- Closes the free end of a tubular handrail that doubles as a vacuum line on a glass lifter.
- The tube is steel, 22.2 mm outside and 16.2 mm inside, cut square.
- It must stay airtight for life at −80 kPa and is never opened again.
- Hands slide over this end, with and without gloves.
- The whole rail is painted afterwards and works outdoors.
- Needed: 600 a year.

Vacuum pulls the plug inward with only 0.08 MPa × 207 mm² = 17 N, so sealing matters here and strength doesn't. As it is never opened, I weld it all round, which calls for mild steel like S235.

A loose disc would have to be held centred for the weld. I turn a stepped plug instead: a 16 mm spigot, 6 mm long, drops into the bore with 0.2 mm to spare and locates it. The head matches the tube's outside and is 3 mm thick, enough to take the weld without melting away. A 1 mm chamfer on the head takes the edge off for hands, and another on the spigot leads it in.

The model, in FreeCAD:

```python
"""Rail plug."""

import FreeCAD as App
import Part
from FreeCAD import Vector

RAIL_D = 22.225
RAIL_PLUG_D, RAIL_PLUG_LENGTH, RAIL_PLUG_HEAD = 16, 6, 3


def drum(d, z0, z1):
    """A cylinder along z."""
    return Part.makeCylinder(d / 2, z1 - z0, Vector(0, 0, z0))


def rims(shape, *circles):
    """The round edges about z with these diameters and heights."""
    edges = [e for e in shape.Edges if isinstance(e.Curve, Part.Circle)]
    return [e for e in edges for d, z in circles if abs(2 * e.Curve.Radius - d) < 1e-3 and (e.Curve.Center - Vector(0, 0, z)).Length < 1e-3]


plug = drum(RAIL_PLUG_D, -RAIL_PLUG_LENGTH, 0)
plug = plug.fuse(drum(RAIL_D, 0, RAIL_PLUG_HEAD)).removeSplitter()
plug = plug.makeChamfer(1, rims(plug, (RAIL_PLUG_D, -RAIL_PLUG_LENGTH), (RAIL_D, RAIL_PLUG_HEAD)))

result = plug
Part.show(result)
```
